Grip for the drive wheels of a small indoor rover on floors, desks and paper.
- Rim: 54 mm across and 8.6 wide. Round its middle runs a bead 1 high, 2 wide at the foot and 1.6 at the top.
- Outside: about 60 across; the rover's software can calibrate the exact size.
- Drive: 1.8 N at the floor while the rover turns on the spot, with only about 5 N of weight on the wheel.
- A hand leaning on the rover brings 25 N.
- It must stay on in sideways scrubbing, and be fitted and replaced by hand, without glue.
- 40,000 a year.

Pushing with 1.8 N under 5 N of weight needs a friction of about 0.36. Hard plastic may slip at that on a smooth desk, so I use natural rubber, pressed in a mould from a weighed ring.

To hold without glue, the bore is moulded at 52.8 for a rim of 54, a stretch of about 2%. A groove 1 deep and 2.1 wide at its mouth sits over the rim's bead, which stops the tyre from creeping sideways. The tyre can still be stretched on and off by hand.

The ring is 8.6 wide, like the rim, and 3.6 thick, with its outer edges rounded to 1.2. Ninety cross grooves, 0.8 wide and 0.4 deep, make the tread. The outside is moulded at 60. Stretching the ring pushes it out to about 61, which the calibration has to take up.

The part in build123d (millimetres):

```python
"""Tyre."""

import math
from build123d import *

WHEEL_R = 30
WHEEL_W = 8.6
RIM_R = 27
RIM_BEAD = 1
TREAD_GROOVES = 90
TYRE_STRETCH = 0.6  # the tyre is moulded 2% under the rim


def outline(corners, plane=Plane.XY):
    """A face through corners (u, v) or (u, v, radius)."""
    edges, ends, crowns = [], [], []
    if sum(a[0] * b[1] - a[1] * b[0] for a, b in zip(corners, [*corners[1:], corners[0]])) < 0:
        corners = corners[::-1]
    for k, corner in enumerate(corners):
        before, here, after = (Vector(*corners[(k + n) % len(corners)][:2]) for n in (-1, 0, 1))
        radius = corner[2] if len(corner) > 2 else 0
        back, on = (before - here).normalized(), (after - here).normalized()
        half = math.radians(back.get_angle(on)) / 2
        run = radius / math.tan(half)
        ends.append((here + back * run, here + on * run))
        crowns.append(here + (back + on).normalized() * radius * (1 / math.sin(half) - 1) if radius else None)
    for (start, end), crown, (next_start, _) in zip(ends, crowns, ends[1:] + ends[:1]):
        if crown is not None:
            edges.append(Edge.make_three_point_arc(start, crown, end))
        edges.append(Edge.make_line(end, next_start))
    return plane * Face(Wire(edges))


mid, bore = WHEEL_W / 2, RIM_R - TYRE_STRETCH
with BuildPart() as tyre:
    revolve(outline([(bore, 0, 0.4), (WHEEL_R, 0, 1.2), (WHEEL_R, WHEEL_W, 1.2), (bore, WHEEL_W, 0.4), (bore, mid + 1.05),
                     (bore + RIM_BEAD, mid + 0.85), (bore + RIM_BEAD, mid - 0.85), (bore, mid - 1.05)], Plane.XZ), Axis.Z)
    with BuildSketch():
        with PolarLocations(WHEEL_R, TREAD_GROOVES):
            Rectangle(0.8, 0.8)
    extrude(amount=WHEEL_W, mode=Mode.SUBTRACT)

result = tyre.part
```
